A hollow glass plunger slides to and fro in a hot-air engine. A thin steel link drives it, and this part joins the two. Sizes are from the plunger's open end.
- Plunger: bore 10.0 mm, 26 mm deep, with 2.2 mm cross holes centred 3 mm in. The glass must not carry the pin's fit.
- Pin: hardened steel, 2 mm across and 12 mm long, through both cross holes. It must not work loose sideways.
- Link: 1 mm thick, with an end of 3 mm radius round the pin. It lies between 0.1 and 1.1 mm off the plunger's middle plane and swings 11° each way.
- Load: 10 N, reversing, up to 2,000 times a minute.
- Temperature: up to about 100 °C.
- Quantity: 40,000 a year.

Glass cannot take a press fit, so the plug has to grip the pin itself. Natural PA6 is tough enough for that and light on a part that reverses 2,000 times a minute. It is injection-moulded.

The body is 9.9 mm across, which leaves 0.1 mm in the bore for a bed of silicone, and 9 mm long. The pin hole is 1.94 mm, so the nylon holds the 2 mm pin while its ends lie loose in the glass.

The slot is 3.2 mm wide at the mouth and about 2.9 mm at its floor. That clears the off-centre link on both sides. It is 6.5 mm deep, so the link's end has 0.5 mm left beyond its 3 mm radius. It runs right across the plug to let the link swing.

The slot's sides and the plug's inner end have 1.5° of draft. One slide in the mould forms the slot.

The part in CadQuery (millimetres):

```python
"""Plunger plug. The slotted plug in the glass plunger's mouth, which grips the pin of the displacer link."""

import math
import cadquery as cq

DRAFT = 1.5
SEAT_PLAY = 0.1
BORE = 13
SLOT_L = 6.5
WRIST_IN = 3
GUIDE_BORE = 10
PLUG_L = 9
PLUG_SLOT = 3.2
PLUG_GRIP = 0.06
PLUG_D = GUIDE_BORE - SEAT_PLAY
PIN_D = 2
SLOPE = math.tan(math.radians(DRAFT))


def wrist_hole(diameter):
    """The cross hole for a wrist pin, under an end face at z = 0."""
    return cq.Workplane("XZ", origin=(0, 0, -WRIST_IN)).circle(diameter / 2).extrude(BORE, both=True)


plug = (
    cq.Workplane("XZ")
    .polyline([(0, 0), (PLUG_D / 2, 0), (PLUG_D / 2, PLUG_D / 2 * SLOPE - PLUG_L), (0, -PLUG_L)])
    .close()
    .revolve(360, (0, 0, 0), (0, 1, 0))
    .edges("%CIRCLE")
    .edges("<Z")
    .fillet(1)
)

slot_floor = PLUG_SLOT / 2 - SLOT_L * SLOPE
slot = (
    cq.Workplane("YZ")
    .polyline([(-PLUG_SLOT / 2, 0), (-slot_floor, -SLOT_L), (slot_floor, -SLOT_L), (PLUG_SLOT / 2, 0)])
    .close()
    .extrude(BORE, both=True)
    .edges("|X")
    .edges("<Z")
    .fillet(0.8)
)

result = plug.cut(slot).cut(wrist_hole(PIN_D - PLUG_GRIP))
```
